A hollow 20 mm input shaft in a robot's roll drive turns at up to 2,500 rpm in a 20 × 32 × 7 ball bearing, and a part is needed that clamps the bearing's outer ring in its housing and carries a 20 × 28 × 4 lip seal to keep the reducer's grease in. Taking the ring's exposed face as zero, the housing's 32 mm bore ends 1.7 mm out in a 56 mm diameter face with four M4 threads on a 44 mm circle, and a circlip on the shaft, 25.7 mm across its lugs, fills the first 1.2 mm. Yearly need: 100.

This is a small flanged ring, turned from 6061-T6, with its holes drilled in a jig.

A spigot of 31.96 mm enters the housing bore and is 2 mm long. The housing's face is only 1.7 mm out, so the flange stands 0.3 mm clear and the screws press on the bearing ring, not on the housing.

One 28 mm bore runs right through. Its outer 4 mm hold the seal, and the inner end clears the circlip's lugs by 1.1 mm. It also leaves the spigot touching only the outer ring. The part is 8 mm long in all, so there are 2.8 mm between seal and circlip.

The flange is 56 mm across, like the housing's face, and 6 mm thick, with four 4.5 mm holes on the 44 mm circle.

CAD program (build123d, mm):

```python
"""Seal holder. The bearing ring's exposed face is at z = 76, and outward from it is toward -z."""

import math
from build123d import *

def polar(radius, angle, centre=(0, 0)):
    return centre[0] + radius * math.cos(math.radians(angle)), centre[1] + radius * math.sin(math.radians(angle))


def bolt_circle(d, count, start=0, centre=(0, 0)):
    return [polar(d / 2, start + k * 360 / count, centre) for k in range(count)]


PLAY = 0.04
LEAD_IN = 0.5
CLEAR = {3: 3.4, 4: 4.5, 5: 5.5, 6: 6.6, 8: 9, 10: 11, 12: 13.5}  # ISO 273
ROLL_INPUT_BEARING, HOLDER_D, HOLDER_BACK, HOLDER_SCREWS = 76, 56, 68, bolt_circle(44, 4, 45)
SIDE = Rot(90, 0, 0)
FLIP = Rot(180, 0, 0)
FROM_TOP = (Align.CENTER, Align.CENTER, Align.MAX)


def under(z):
    return Plane.XY.offset(z), -1


def mouths(side, points):
    plane, out = side
    return [plane.location * Pos(*p) * (FLIP if out < 0 else Pos()) for p in points]


features = []  # the feature tree of the pieces built so far


def note(kind, **sizes):
    features.append(dict(kind=kind, **sizes))


def turned(profile, edge=LEAD_IN, at=Pos(), mode=Mode.ADD):
    """Revolves (diameter, z) corners, listed anticlockwise; square outside corners get a lead-in chamfer."""
    points, outline = [Vector(d / 2, z) for d, z in profile], []
    for before, here, after in zip(points[-1:] + points, points, points[1:] + points[:1]):
        a, b = before - here, after - here
        size = min(edge, a.length / 2.5, b.length / 2.5)
        square = here.X and size and min(a.length, b.length) > 0.9 and abs(a.dot(b)) < 1e-9 and b.cross(a).Z > 0
        outline += [here + a.normalized() * size, here + b.normalized() * size] if square else [here]
    with BuildSketch(Plane(at * SIDE)) as section:
        Polygon(*outline, align=None)
    revolve(section.sketch, Axis.Z.located(at), mode=mode)
    note("turned", outline=[(p.X, p.Y) for p in outline])


def sink(places, d, depth):
    with Locations(*places):
        Cylinder(d / 2, depth, align=FROM_TOP, mode=Mode.SUBTRACT)


def drilled(side, points, d, depth, through=True, reamed=False, **how):
    sink(mouths(side, points), d, depth)
    note("hole", places=mouths(side, points), d=d, depth=depth, through=through, reamed=reamed, **how)


face = ROLL_INPUT_BEARING - 2
with BuildPart() as part:  # clamps the input shaft's bearing in its housing
    turned([(28, HOLDER_BACK), (HOLDER_D, HOLDER_BACK), (HOLDER_D, face), (32 - PLAY, face), (32 - PLAY, ROLL_INPUT_BEARING), (28, ROLL_INPUT_BEARING)], 0.3)
    drilled(under(HOLDER_BACK), HOLDER_SCREWS, CLEAR[4], face - HOLDER_BACK)

result = part.part
```
